Air replaces the reagent drawn from a burette's bottle, 1.7 ml/s at most, and enters through this part, which must also take a drying tube with a 6 % male Luer cone: 4.3 mm at the mouth, at least 7.5 mm deep. It sits level in the side of a valve block, in an M6 x 0.75 hole threaded 6.3 mm deep, and an air passage 2 mm wide crosses that hole with its centre 6 mm in from the block's side. A housing wall, whose outer face is 12.5 mm out from the block, has a 9.1 mm hole for the part, and the mouth must stand clear of that face; vapour of ethanol and dilute hydrochloric acid reaches it, it is steamed at 121 °C, and 2,000 are made a year.

The Luer socket has to be reached from outside the housing, so the part is a long hexagon with a short threaded spigot. Its mouth lies 17 mm out from the block, 4.5 mm proud of the housing. The socket is 4.3 mm at the mouth and tapers by 6 % over 8.5 mm, 1 mm deeper than asked.

The spigot is 5 mm long and ends just where the air passage begins. One of 6 mm would cover half of it. A bore of 2.4 mm or more leads through; at 1.7 ml/s the air moves at less than 0.4 m/s, so it hardly throttles.

The hexagon is 7 mm across flats. That leaves about 1.2 mm of wall round the mouth, and its corners, 8.1 mm across, pass the housing's hole with 0.5 mm to spare. It also lets a small spanner turn the part.

It is moulded in medical-grade PP, which bears the vapours and the steam. The bore widens toward the mouth, so one core pin can leave that way.

The model, in CadQuery:

```python
"""Vent."""

from math import cos, radians, sin

import cadquery as cq

VENT_D = 6
LUER_MOUTH, LUER_TAPER, LUER_DEPTH, VENT_HEX, VENT_L, VENT_SPIGOT = 4.3, 0.06, 8.5, 7, 22, 5  # Luer female

mouth = VENT_L - VENT_SPIGOT
floor = mouth - LUER_DEPTH

corner = VENT_HEX / 2 / cos(radians(30))
spanner_hex = (
    cq.Workplane("XY")
    .polyline([(corner * cos(radians(a)), corner * sin(radians(a))) for a in range(0, 360, 60)])
    .close()
    .extrude(mouth, taper=0.6)
)
spigot = cq.Workplane("XY").circle(VENT_D / 2).extrude(-VENT_SPIGOT)
bore = (
    cq.Workplane("XZ")
    .polyline([
        (0, -VENT_SPIGOT),
        (1.2, -VENT_SPIGOT),
        (1.4, floor),
        ((LUER_MOUTH - LUER_TAPER * LUER_DEPTH) / 2, floor),
        (LUER_MOUTH / 2, mouth),
        (0, mouth),
    ])
    .close()
    .revolve(360, (0, 0), (0, 1))
)
vent = spanner_hex.union(spigot).cut(bore)

result = vent
```
